- Four microphones sit under a small sonar board and listen through holes in it. An ultrasonic emitter stands on the same board. This part leads outside sound to each microphone and keeps the emitter's own sound out.
- Datum: the emitter's axis on the board's front face; x across, y up.
- Emitter: 9.9 mm across, 7.1 mm high.
- Sound is to be picked up at (±5.13, 3.96) and (±2.05, -6.11), at a cloth 7.5 mm above the board.
- The board's microphone holes are 0.5 mm wide, each 0.35 mm inward and 0.45 mm up from those points.
- The board is 0.8 mm thick and has two free 1 mm holes at (±5.67, 1.21).
- The cloth is only glued to a thin grille: press on it with no more than about 1 N in all.
- Room: 7 mm to each side, 6 mm up, 8 mm down.
- Fitted by hand, one way round. 10,000 a year.

Each duct must seal at both ends without pushing the cloth off, which calls for a soft part slightly too tall. I press it from silicone of 30 Shore A.

Four tubes, 2 mm in bore with walls of about 0.5 mm, stand 7.8 mm high in a space of 7.5 mm. The 0.3 mm squeeze gives about 1 N over all four. The 2 mm bore takes in the whole of each offset microphone hole.

A collar joins the tubes and fits round the emitter, with a bore of 10 mm and a lead-in at its foot. It is only 5 mm high, so it adds no force on the cloth.

Two tapered pegs, 0.8 mm at the tip and 1.1 mm at the root, wedge in the board's 1 mm holes. They hold the boot during assembly and stop it from turning. As they sit above the emitter's centre line, the boot fits one way round only.

The model, in CadQuery:

```python
"""Acoustic boot. A collar of 30 Shore A round the emitter, with a sound duct to each microphone. The ducts press on the mesh with about 1 N in all.
The origin lies on the board's front face, 0.1 above the emitter's axis"""

import math
import cadquery as cq

RIM_PROUD = 0.3
LATTICE_T = 0.7
LATTICE_PITCH = 2.37
LATTICE_NODE = 0.9
LATTICE_BACK, LATTICE_COLUMN = RIM_PROUD + LATTICE_T, LATTICE_PITCH * math.sqrt(3) / 2
MESH_T = 0.2
SONAR_DEPTH = 8.7
SONAR_T = 0.8
EMITTER_Y = -0.1
EMITTER_D = 9.9
MIC_RIBS = [(2.5, 1.25), (1, -3)]  # columns across and pitches up from the lattice's node
MIC_DUCT = 2
BOOT_WALL = 0.55
BOOT_PLAY = 0.1
BOOT_LEAD_IN = 0.2
COLLAR_H, BOOT_SQUEEZE = 5, 0.3  # only the ducts reach the mesh; they are drawn unsqueezed, 0.3 taller than their room
PEG_R, PEG_ANGLE, PEG_D = 5.8, 78, 1  # two tapered pegs wedge in the board and clock the boot


def polar(r, angle):
    return cq.Vector(r * math.cos(math.radians(angle)), r * math.sin(math.radians(angle)))


BOOT_H = SONAR_DEPTH - LATTICE_BACK - MESH_T + BOOT_SQUEEZE
MICS = [cq.Vector(side * across * LATTICE_COLUMN, LATTICE_NODE + up * LATTICE_PITCH) for across, up in MIC_RIBS for side in (-1, 1)]
PEGS = [cq.Vector(0, EMITTER_Y) + polar(PEG_R, 90 + side * PEG_ANGLE) for side in (1, -1)]

bore_r, duct_r = (EMITTER_D + BOOT_PLAY) / 2, MIC_DUCT / 2 + BOOT_WALL
collar = cq.Workplane("XY").center(0, EMITTER_Y).circle(bore_r + BOOT_WALL).extrude(COLLAR_H)
lugs = cq.Workplane("XY").pushPoints(PEGS).circle(PEG_D / 2 + BOOT_WALL / 2).extrude(COLLAR_H)
ducts = cq.Workplane("XY").pushPoints(MICS).circle(duct_r).extrude(BOOT_H)
duct_bores = cq.Workplane("XY").pushPoints(MICS).circle(MIC_DUCT / 2).extrude(BOOT_H)

peg = cq.Solid.makeCone(PEG_D / 2 - BOOT_PLAY, (PEG_D + BOOT_PLAY) / 2, SONAR_T, cq.Vector(0, 0, -SONAR_T))
pegs = cq.Workplane("XY").pushPoints(PEGS).eachpoint(lambda loc: peg.moved(loc))

bore = cq.Workplane("XY").center(0, EMITTER_Y).circle(bore_r).extrude(BOOT_H)
lead_in = cq.Solid.makeCone(bore_r + BOOT_LEAD_IN, bore_r, 2 * BOOT_LEAD_IN, cq.Vector(0, EMITTER_Y, 0))

result = collar.union(lugs).union(ducts).cut(duct_bores).union(pegs).cut(bore).cut(cq.Workplane(obj=lead_in))
```
